A video module in a drone's belly gives off 1.5 W from a small metal can, with lithium cells just above it. The heat must leave downward. Datum: the craft's centre line; y rearward, mm.
- Hot face: x = ±8.5, y = -9 to 11, looking down and covered with adhesive thermal tape.
- Free height between tape and belly floor: 0.75.
- Free area: 35 wide, y = -20 to 37.
- Vents in the belly floor: y = -15.5 to -2.5 and 19.5 to 32.5, x = ±13.5.
- The module's screws, heads 2.7 across, lie at (-11.5, -13) and (11.5, 15). Both must stay reachable from below once this part is on.
- Air up to 35 °C, at times without any airflow.
- Yearly need: 60,000.

With 0.75 mm of height there is no room for fins, so area has to do the work. A flat plate of 32 x 44 mm has four times the can's face and reaches over both rows of vents. At 0.3 mm thick it leaves 0.45 mm of air above the floor, and in aluminium the heat still travels to its far end with a drop of only about 6 K.

Its front edge stops at y = -10.5, short of the first screw. A 4 mm hole lets a driver reach the second. The corners are rounded 3 mm.

Both free faces together give about 2,400 mm². In still air, at some 12 W/m²K, 1.5 W means a rise of about 50 K. But the upper face looks toward the cells, and the lower one alone, about 1,400 mm², would rise by about 90 K. So on the ground at 35 °C the plate would reach 85 to 125 °C at full power, and lithium cells are good for only about 60 °C. The plate alone can't carry 1.5 W without airflow, so it relies on a module that drops to 0.3 W whenever the rotors stand still. The designer of the drone's electronics is asked for this limit; its price is likely the live picture before take-off. At 0.3 W the lower face alone rises by about 18 K, to 53 °C. A hot day on the ground must still be tested. So must a hover at 35 °C: at the full 1.5 W the lower face stays under 60 °C only if the moving air takes off some 43 W/m²K, over three times the still-air figure. Black anodising helps, because bare aluminium hardly radiates.

A flat outline with one hole is a stamping: a compound die pierces and blanks it in one stroke from 5052-H32 strip.

CAD program (build123d, mm):

```python
"""Heat spreader. It carries the video module's heat out over the belly's vents, away from the cells; a driver passes its hole."""

from build123d import *

VIDEO_SCREWS = [(-11.5, -13), (11.5, 15)]
SPREADER_HALF = 16
SPREADER_Y = (-10.5, 33.5)
SPREADER_T = 0.3
SPREADER_R = 3
SPREADER_HOLE = 4

front, rear = SPREADER_Y
with BuildPart() as spreader:
    with BuildSketch():
        with Locations((0, (front + rear) / 2)):
            RectangleRounded(2 * SPREADER_HALF, rear - front, SPREADER_R)
        with Locations(VIDEO_SCREWS[1]):
            Circle(SPREADER_HOLE / 2, mode=Mode.SUBTRACT)
    extrude(amount=SPREADER_T)

result = spreader.part
```
